On the gear side of a motorcycle foot control, the rider's heel leans inwards. This piece keeps it off the machinery.

Positions are from the front fixing screw, aft and up:

- Two M5 button screws hold it, the second 26.5 mm aft and 9.5 mm up. They enter tapped lugs of 6 mm radius.
- Beside the lugs the aluminium carrier steps out 4 mm. The step passes 5.6 mm below the front screw's axis. Nothing should stand proud of it except screw heads.
- The heel needs cover up to 100 mm above the screw, and 45 mm aft at 70 mm up.
- Load: 100 N inwards, 60 mm up, with no lasting bend.
- Rain, salt, scuffing; gold to match its neighbours; as light as is sensible.

Make 600 a year.

The 4 mm step sets the thickness: a 4 mm plate finishes flush with the carrier. I mill it from 6061-T6 and anodise it gold.

Bending is worst just above the lugs. The heel's 100 N acts about 42 mm higher, giving 4.2 Nm. The plate is 37.5 mm wide there, so its section modulus is 100 mm³ and the stress 42 MPa, far below the 240 MPa yield.

That leaves room to save weight. Two slanting windows are cut through the panel, with corner radii of 2 mm or more so that a small end mill can follow them. The edge round the front screw has a 5.5 mm radius, which just clears the step.

The outline rises to 114 mm above the screw and reaches 52 mm aft. Outer edges and window edges carry a 1 mm chamfer on the boot side only; the back stays flat against the lugs. There is a 5 mm hole near the tip.

The model, in FreeCAD:

```python
"""Left heel guard: x aft, y up, z outboard from its back face; the front screw is at (51.5, 60)."""

from math import asin, atan2, cos, hypot, sin

import FreeCAD as App
import Part
from FreeCAD import Vector

EDGE = 0.8  # chamfer at the mouth of the tip hole
CLEAR = {5: 5.5, 6: 6.6, 8: 8.5}  # clearance holes
GUARD_SCREWS = [(51.5, 60), (78, 69.5)]
GUARD_T, GUARD_EDGE, TIP_HOLE_D = 4, 1, 5
LEFT_TIP = (71, 167.5)
LEFT_GUARD = [(*GUARD_SCREWS[0], 5.5), (66.5, 62, -5.5), (*GUARD_SCREWS[1], 5.5), (93, 77.5, -10), (91, 130, 13),
              (*LEFT_TIP, 6.5), (55.5, 78, 10)]
LEFT_WINDOWS = [[(62, 104.5, 2), (79, 147.5, 3), (71, 158, 2.5)], [(67.5, 87.5, 3), (91.5, 126, 6.5), (87, 137.5, 2.5)]]


def belt(circles):
    """The outline of a belt that runs round the circles."""
    following = circles[1:] + circles[:1]
    runs = []
    for (x, y, r), (u, v, s) in zip(circles, following):
        a = atan2(v - y, u - x) + asin((r - s) / hypot(u - x, v - y))
        out = Vector(sin(a), -cos(a), 0)
        runs.append((Vector(x, y, 0) + out * r, Vector(u, v, 0) + out * s, out))
    edges = []
    for (start, end, out), (onward, _, next_out), (x, y, r) in zip(runs, runs[1:] + runs[:1], following):
        middle = Vector(x, y, 0) + (out + next_out).normalize() * r
        edges.append(Part.LineSegment(start, end).toShape())
        edges.append(Part.Arc(end, middle, onward).toShape())
    return Part.Wire(edges)


def slab(outline, thickness, windows=(), edge=EDGE):
    up = Vector(0, 0, thickness)
    part = Part.Face(belt(outline)).extrude(up)
    for window in windows:
        part = part.cut(Part.Face(belt(window)).extrude(up))
    top = max(part.Faces, key=lambda face: face.CenterOfMass.z)
    return part.makeChamfer(edge, top.Edges)


outline = LEFT_GUARD
windows = LEFT_WINDOWS
tip = LEFT_TIP
screws = GUARD_SCREWS
size = 5

result = slab(outline, GUARD_T, windows, GUARD_EDGE)
for x, y in screws:
    result = result.cut(Part.makeCylinder(CLEAR[size] / 2, GUARD_T + 2, Vector(x, y, -1)))
result = result.cut(Part.makeCylinder(TIP_HOLE_D / 2, GUARD_T + 2, Vector(*tip, -1)))
result = result.cut(Part.makeCone(TIP_HOLE_D / 2, TIP_HOLE_D / 2 + EDGE, EDGE, Vector(*tip, GUARD_T - EDGE)))

Part.show(result)
```
